- Two jobs in a tilting camera head: it ties the head's two side plates together at the back, and its weight balances the cameras in front.
- Datum: the tilt axis; y to the back, z up.
- The side plates' inner faces are 192 mm apart. Each is 10 mm thick and has a 4.5 mm hole at y = 70, z = -49.
- Needed weight: at least 0.35 kg, centred on those holes.
- A motor plate's lower edge passes at z = -38.
- The side plates must stay parallel, as each holds a bearing. In front, two camera shelves, also 192 mm long and centred at y = -20, are screwed between them.
- Dry, inside a cover. Ten a year.

The motor plate passes 11 mm above the bar's axis, so a round bar can't be thicker than 22 mm. In aluminium even that would weigh only 0.2 kg. Steel it must be, and then 18 mm is enough: 254 mm² x 192 mm x 7.85 g/cm³ = 0.38 kg, with 2 mm left to the motor plate.

I turn it from bright C45 bar and blacken it against rust. Both ends are faced square to the axis at 192 mm, because they set the side plates' distance at the back, as the two shelves do in front. The plates are parallel only if bar and shelves are equally long, so I match the bar to the shelves within 0.05 mm: over the 90 mm between them that is 0.03 degrees.

Each end has an M4 thread, 12 mm deep. A 20 mm screw through the 10 mm plate takes up 10 mm of it and doesn't bottom. The ends have 0.5 mm chamfers, so that no burr keeps the faces apart.

CAD program (build123d, mm):

```python
"""Balance bar. Ties the cheeks (the side plates) at the back, and brings the head's centre of mass to 12 from the tilt axis.

Drawn upright, with the middle of one end at the origin; in the head it lies across, between the holes at y = 70, z = -49.
"""

from build123d import *

UP = (0, 0, 1)
DOWN = (0, 0, -1)
PITCH = {3: 0.5, 4: 0.7, 5: 0.8, 6: 1.0, 8: 1.25}
CHEEK_X = 96
BALANCE_D = 18
BALANCE_THREAD = 12
BALANCE_BAR = [(0, 0), (BALANCE_D, 0, 0.5), (BALANCE_D, 2 * CHEEK_X, 0.5), (0, 2 * CHEEK_X)]


def facing(point, way, across=None):
    """A place at point whose z looks along way."""
    return Plane(point, x_dir=across, z_dir=way).location


def chamfered(corners):
    """The points (radius, height) of a turned outline, with its chamfers."""
    points, out = [Vector(c[0] / 2, c[1]) for c in corners], []
    for k, (corner, p) in enumerate(zip(corners, points)):
        beside = (points[k - 1], points[(k + 1) % len(points)])
        out += [p + (q - p).normalized() * corner[2] for q in beside] if len(corner) > 2 else [p]
    return [(round(p.X, 4), round(p.Y, 4)) for p in out]


def turned(corners):
    with BuildPart() as part:
        with BuildSketch(Plane.XZ):
            Polygon(*chamfered(corners), align=None)
        revolve(axis=Axis.Z)
    return part.part


def cut_at(tool, points, way):
    with Locations(*[facing(p, way) for p in points]):
        add(tool, mode=Mode.SUBTRACT)


def blind_threads(size, points, way, depth):
    """Tapped holes, drilled two pitches deeper than their thread."""
    core, end = round(size - PITCH[size] + 0.01, 1), depth + 2 * PITCH[size]
    cut_at(turned([(0, 0), (size, 0), (size, -depth), (core, -depth), (core, -end), (0, -end - 0.3 * core)]), points, way)


corners = BALANCE_BAR
size = 4
depth = BALANCE_THREAD

with BuildPart() as part:
    add(turned(corners))
    blind_threads(size, [(0, 0, 0)], DOWN, depth)
    blind_threads(size, [(0, 0, corners[-1][1])], UP, depth)

result = part.part
```
